- A red louvred accent for the right flank of each arm of a black toy quadcopter, seen from the centre looking out.
- Datum: centre of the craft, at the shell's seam. x runs out along the arm, y to the left, z up.
- The flank rises at 37° toward the middle of the arm and curves gently along it.
- The shell has a window there with corners (51.2, -6.2), (71, -4.4), (72.2, -7.4) and (52.4, -9.4). The accent must cover its edges but let one see and blow through.
- Two 1.45 mm vertical holes at (49.6, -9.8) and (74.6, -6) run through bosses that end at z 3.3, open from below.
- It gets knocked in crashes. Nothing may show on its face, and there is no glue on the line.
- 400,000 a year.

The panel is moulded in red ABS, so scratches stay red. It is a 0.9 mm skin shaped to the flank, about 32 mm long, and overlaps the window on all sides.

Five slots, 1 x 2.6 mm in plan and 4.5 mm apart, lie over the window. They slant by 17° for the louvred look and go straight through in z. Slots 3.6 mm long would run 0.19 to 0.33 mm past both long edges of the window, so the edges would show at the slots' ends. At 2.6 mm they lie at least 0.16 mm inside the window all round, which is more than the 0.075 mm that the studs can shift in their holes.

Two 1.3 mm studs point straight down, not square to the sloping skin. They enter the vertical holes in one push, and the mould opens along the same line. Below the bosses each stud is headed by heat to 2.4 mm across and 0.6 mm thick. That head can't pull back through a 1.45 mm hole, needs no screw or glue, and is hidden inside the arm. Two studs 25 mm apart also stop the panel from turning.

CAD program (CadQuery, mm):

```python
"""Louvre panel right."""

import math
import cadquery as cq

ROTOR_PITCH = 162
FLANK_WAIST = 36
FLANK = ((37, 28), (60, 4), (20, 0), (140, 10), (11, 0), (26, -42), (10, 0))
BAND_H = 3.7
FLANK_ANGLE = 37
CROWN_H = 14.1
LOUVRE_PANEL = ((45.3, 5.8), (73.7, 3.1), (78.4, 7.8), (55.3, 10.1), (50.8, 12.8), (47.5, 10.8))
LOUVRE_FIRST, LOUVRE_PITCH, LOUVRES, LOUVRE_SIZE, LOUVRE_SLANT, LOUVRE_T = (52.6, 7.7), (4.5, -0.43), 5, (1, 2.6), -17, 0.9  # the slots stay 0.16 inside the shell's window
LOUVRE_STUDS, LOUVRE_STAKE_H = ((49.6, 9.8), (74.6, 6)), 3.3
STUD_D = 1.3
STAKE_D = 2.4
STAKE_T = 0.6


def tan(angle):
    return math.tan(math.radians(angle))


def heading(angle):
    return cq.Vector(math.cos(math.radians(angle)), math.sin(math.radians(angle)), 0)


def pegs(points, root, tip, d):
    """Round bosses along z, of diameter d."""
    return cq.Workplane(origin=(0, 0, root)).pushPoints(points).circle(d / 2).extrude(tip - root)


def chain(point, angle, legs, inset=0.0):
    """Tangent lines and arcs, shifted to their right by inset: the edges, the end point and the heading there."""
    point, edges = point + heading(angle - 90) * inset, []
    for size, turn in legs:
        if turn:
            radius = math.copysign(size, turn) + inset
            centre = point - heading(angle - 90) * radius
            middle, end = (centre + heading(angle - 90 + a) * radius for a in (turn / 2, turn))
            edges.append(cq.Edge.makeThreePointArc(point, middle, end))
        else:
            end = point + heading(angle) * size
            edges.append(cq.Edge.makeLine(point, end))
        point, angle = end, angle + turn
    return edges, point, angle


def flank_cut(inset):
    """What lies above the sloping flank between two arms."""
    _, end, last = chain(heading(45) * FLANK_WAIST, -45, FLANK)
    legs, wires, far = [*FLANK[:0:-1], (FLANK[0][0], 2 * FLANK[0][1]), *FLANK[1:]], [], ROTOR_PITCH
    for z in (-2, CROWN_H + 1):
        back = (z - BAND_H) / tan(FLANK_ANGLE) + inset / math.sin(math.radians(FLANK_ANGLE))
        edges, tail, _ = chain(cq.Vector(end.y, end.x, 0), -90 - last, legs, back)
        outside = cq.Wire.makePolygon(
            [cq.Vector(*p, 0) for p in ((tail.x, tail.y), (far, tail.y), (far, far), (tail.y, far), (tail.y, tail.x))]
        )
        wires.append(cq.Wire.assembleEdges([*edges, *outside.Edges()]).translate(cq.Vector(0, 0, z)))
    return cq.Workplane(obj=cq.Solid.makeLoft(wires, True))


def stud_ends(points, seat, staked):
    """What stands under the seat of the studs: their heads when staked, the same volume of stud before."""
    if staked:
        return pegs(points, seat, seat - STAKE_T, STAKE_D)
    return pegs(points, seat, seat - STAKE_T * (STAKE_D / STUD_D) ** 2, STUD_D)


def make_louvre_panel_left(staked=True):
    slots = [
        (LOUVRE_FIRST[0] + LOUVRE_PITCH[0] * k, LOUVRE_FIRST[1] + LOUVRE_PITCH[1] * k)
        for k in range(LOUVRES)
    ]
    profile = (
        cq.Sketch()
        .polygon([*LOUVRE_PANEL, LOUVRE_PANEL[0]])
        .vertices()
        .fillet(0.6)
        .reset()
        .push(slots)
        .rect(*LOUVRE_SIZE, angle=LOUVRE_SLANT, mode="s")
        .reset()
    )
    return (
        cq.Workplane("XY")
        .placeSketch(profile)
        .extrude(CROWN_H)
        .intersect(flank_cut(-0.02))
        .union(pegs(LOUVRE_STUDS, CROWN_H, LOUVRE_STAKE_H, STUD_D))
        .cut(flank_cut(-0.02 - LOUVRE_T))
        .union(stud_ends(LOUVRE_STUDS, LOUVRE_STAKE_H, staked))
    )


staked = True

result = make_louvre_panel_left(staked).mirror("XZ")
```
